- Drives the hollow input shaft of a reducer in a robot's forearm joint, at the same speed as a motor pulley with 30 teeth and two flanges.
- Belt: HTD 5M, 9 mm wide, its middle 6.3 mm beyond the end of the shaft.
- Shaft end: 42 mm across, bore 29 mm, six M3 threads on a circle of 35.5 mm.
- A plastic liner, 27 mm across, passes through the shaft and this part with cables in it.
- Torque 2.6 N m at peak, the reducer's losses included, 5,000 rpm.
- The belt is endless and must go on after this part is in place. 120 a year.

Equal speed means 30 teeth, which gives an outside of 46.6 mm. No stock pulley has a 29 mm bore with six screws through it, so I make it: turned from aluminium bar, grooved and drilled from the open end while still on the bar, then parted off. Soft jaws, bored to the toothed outside, hold it while the recess is turned and the back faced to length, so that the recess runs true with the teeth.

There is little room between bore and teeth. On the 35.5 mm circle the 3.4 mm holes leave about 1.6 mm to the bore and 1.7 to the bottom of the grooves, enough for 2.6 N m, which puts about 24 N on each screw's place.

M3 screws in clearance holes can't centre anything at 5,000 rpm. So a recess 42 mm across and 2 deep fits over the shaft's end. The rim that forms it is 52 mm across and also guides the belt on that side. The other end is open, so the belt slides on; the motor's flanged pulley keeps it from wandering off. The toothed face is 11.3 mm long for the 9 mm belt.

The grooves' edges at the outside are rounded to 0.4 mm. Sharp ones would dig into the roots of the belt's teeth and wear them out early. Between two grooves 0.7 mm of the outside stays for the soft jaws to hold.

The model, in CadQuery:

```python
"""J4 pulley."""

import math
import cadquery as cq

CLEARANCE = {3: 3.4, 4: 4.5, 5: 5.5, 6: 6.6, 8: 9, 10: 11, 16: 17.5}

LEAD = 0.5
CHAMFER = 0.3
SHAFT = 42
BORE = 29
PILOT_DEPTH = 2
SCREW_SIZE = 3
SCREW_GRIP = 12.5
SCREW_PCD = 35.5
SCREW_COUNT = 6
BELT_PITCH = 5
PULLEY_DISC = 1.2  # the rim of a driven pulley, whose recess centres it on its shaft
BELT_CORD = 0.57
GROOVE_W = 3.3
GROOVE_DEPTH = 2.15
GROOVE_EDGE = 0.4  # radius where the grooves meet the outside; it spares the roots of the belt's teeth
J4_BELT = (63, 30, 30)


def pulley_od(teeth):
    return teeth * BELT_PITCH / math.pi - 2 * BELT_CORD


def pulley_grooves(teeth, z0, z1):
    """HTD grooves with a round bottom, the first on x."""
    floor = pulley_od(teeth) / 2 - GROOVE_DEPTH + GROOVE_W / 2
    return (
        cq.Workplane("XY", origin=(0, 0, z0))
        .polarArray(floor + 2, 0, 360, teeth)
        .slot2D(4 + GROOVE_W, GROOVE_W)
        .extrude(z1 - z0)
    )


def input_pulley_profile(teeth):
    """The lathe profile as (radius, z), with its chamfers."""
    od, top = pulley_od(teeth), SCREW_GRIP
    rim = round(od + 5)
    return [
        (BORE / 2, CHAMFER),
        (BORE / 2 + CHAMFER, 0),
        (SHAFT / 2, 0),
        (SHAFT / 2, -PILOT_DEPTH + CHAMFER),
        (SHAFT / 2 + CHAMFER, -PILOT_DEPTH),
        (rim / 2 - CHAMFER, -PILOT_DEPTH),
        (rim / 2, -PILOT_DEPTH + CHAMFER),
        (rim / 2, PULLEY_DISC - CHAMFER),
        (rim / 2 - CHAMFER, PULLEY_DISC),
        (od / 2, PULLEY_DISC),
        (od / 2, top),
        (BORE / 2 + LEAD, top),
        (BORE / 2, top - LEAD),
    ]


teeth = J4_BELT[1]

screw_holes = (
    cq.Workplane("XY", origin=(0, 0, -PILOT_DEPTH))
    .polarArray(SCREW_PCD / 2, 0, 360, SCREW_COUNT)
    .circle(CLEARANCE[SCREW_SIZE] / 2)
    .extrude(PILOT_DEPTH + SCREW_GRIP)
)

pulley = (
    cq.Workplane("XZ")
    .polyline(input_pulley_profile(teeth))
    .close()
    .revolve(360, (0, 0), (0, 1))
    .cut(pulley_grooves(teeth, PULLEY_DISC, SCREW_GRIP))
    .cut(screw_holes)
    .edges("|Z")
    .filter(lambda e: abs(math.hypot(e.Center().x, e.Center().y) - pulley_od(teeth) / 2) < 0.01)
    .fillet(GROOVE_EDGE)
)

result = pulley
```
